- Turns a fused switch through 75 degrees; worked from the floor by a pole with a 10 mm hook, pulled either way.
- Datum: turning axis and the handle's underside, which is 1 mm above the cover on a ring of 35 mm outside diameter. At OFF the handle lies along x; -y is the box's front.
- Two 4 mm rivets at x = ±6 join it to the hub below.
- A stop pad, 3 mm high, stands on the cover. At OFF its end is at y = 19, from x = -19 to -2; at ON its slanted side lies along the handle, 7 mm from the handle's centre line.
- A padlock must pass through the handle and through an 8 mm hole in a catch plate at x = 70, y = -20, 14.5 mm up.
- Hold two warning tags.
- Load: 150 N at the hook, square to the handle.
- 1,500 a year.

Pulling either way means an eye at each end, so the handle is a two-armed strip, 14 mm wide, with upright eyes 70 mm out along its arms. Their 13 mm holes take the pole's hook. At OFF one eye stands in line with the catch's hole, and the padlock passes through both.

It is one piece of 2.5 mm C45, laser cut and bent with 3.75 mm inside radii, then hardened to 30 HRC and zinc plated black. The other arm rises 9 degrees, which tips its hole in to 67 mm from the axis, and the hook pulls about 22 mm above the arm's root. Bending (88 MPa) and twist (128 MPa) there combine to about 240 MPa. Mild steel would yield; the hardened steel has about three times that in hand for a jerked pole.

The middle widens to a 35 mm half-round over the ring. A square heel behind it meets the stop pad at OFF. In front, a flange, 38 mm long, carries two 5 mm tag holes, 10 mm apart.

The model, in OpenSCAD:

```openscad
// Handle.

$fn = 96;

PLATE = 2.5;
PLATE_R = 1.5 * PLATE;  // inside radius of a bend in C45 or S355
RIVET = 4;
RIVET_PLAY = 0.2;
LENGTH = 430;
EYE_X = 70;
EYE_D = 24;
EYE_HOLE = 13;
EYE_H = 17;
HANDLE_W = 14;
RISE_X = -28;
RISE = 9;
FLANGE_L = 38;
FLANGE_H = 19;
FLANGE_R = 2;
TAG_D = 5;
TAG_H = 14;
TAG_PITCH = 10;
HEEL = 19;
HUB_RIVETS = [[-6, 0], [6, 0]];
RING_D = 35;

reach = EYE_X + EYE_D / 2;
eye_y = -(HANDLE_W / 2 + PLATE_R + PLATE / 2);
flange_y = -(RING_D + PLATE) / 2;
mid = PLATE / 2;
knee = [RISE_X, mid];

function polar(r, angle) = r * [cos(angle), sin(angle)];
function unit(v) = v / norm(v);

// A rectangle, by its edges.
module span(x0, x1, y0, y1) {
    translate([x0, y0]) square([x1 - x0, y1 - y0]);
}

// Round holes that reach both ways from the plane z = 0.
module holes(d, places, depth = LENGTH) {
    for (p = places)
        translate(p) cylinder(d = d, h = 2 * depth, center = true);
}

// A strip bent along a centre line of three points, half of its width to each side of the plane z = 0.
module bent(line, t, width, radius) {
    u = unit(line[0] - line[1]);
    v = unit(line[2] - line[1]);
    half = acos(u * v) / 2;
    r = radius + t / 2;
    centre = line[1] + unit(u + v) * r / sin(half);
    first = line[1] + u * r / tan(half) - centre;
    start = atan2(first[1], first[0]);
    turn = sign(cross(-u, v)) * (180 - 2 * half);
    n = ceil($fn * abs(turn) / 360);
    inside = [for (i = [0 : n]) centre + polar(radius, start + turn * i / n)];
    outside = [for (i = [n : -1 : 0]) centre + polar(radius + t, start + turn * i / n)];

    linear_extrude(height = width, center = true)
        polygon(concat(
            [line[0] - polar(t / 2, start)],
            inside,
            [line[2] - polar(t / 2, start + turn), line[2] + polar(t / 2, start + turn)],
            outside,
            [line[0] + polar(t / 2, start)]
        ));
}

// A round-topped ear in the plane y = 0 with its bend, whose foot begins at z = 0 and points to +y.
module ear(width, height, hole, radius) {
    difference() {
        union() {
            rotate([90, 0, 90])
                bent([[radius + PLATE, PLATE / 2], [0, PLATE / 2], [0, height]], PLATE, width, radius);
            rotate([90, 0, 0])
                linear_extrude(height = PLATE, center = true)
                    translate([0, height])
                        difference() {
                            circle(d = width);
                            span(-width, width, -width, -width / 4);  // the rest overlaps the strip
                        }
        }
        rotate([90, 0, 0]) holes(hole, [[0, height]]);
    }
}

module eye() {
    ear(EYE_D, EYE_H, EYE_HOLE, PLATE_R);
}

module raised() {
    translate([RISE_X, 0, mid])
        rotate([0, RISE, 0])
            translate([-RISE_X, 0, -mid])
                children();
}

// The flange for lockout tags, with rounded upper corners.
module flange() {
    intersection() {
        rotate([90, 0, 90])
            bent([[0, mid], [flange_y, mid], [flange_y, FLANGE_H]], PLATE, FLANGE_L, PLATE_R);
        rotate([90, 0, 0])
            linear_extrude(height = 2 * RING_D, center = true)
                hull() {
                    for (s = [-1, 1])
                        translate([s * (FLANGE_L / 2 - FLANGE_R), FLANGE_H - FLANGE_R])
                            circle(r = FLANGE_R);
                    span(-FLANGE_L / 2, FLANGE_L / 2, -1, PLATE);
                }
    }
}

difference() {
    union() {
        rotate([90, 0, 0])
            bent([knee + polar(reach + RISE_X, 180 - RISE), knee, [reach, mid]], PLATE, HANDLE_W, PLATE_R);
        translate([EYE_X, eye_y, 0]) eye();
        raised() translate([-EYE_X, eye_y, 0]) eye();
        linear_extrude(height = PLATE) {
            difference() {
                circle(d = RING_D);
                span(-RING_D, RING_D, -RING_D, 0);
            }
            span(-HEEL, 0, 0, HEEL);  // this heel meets the stop at OFF
        }
        flange();
    }
    rotate([90, 0, 0]) holes(TAG_D, [for (s = [-1, 1]) [s * TAG_PITCH / 2, TAG_H]]);
    holes(RIVET + RIVET_PLAY, HUB_RIVETS);
}
```
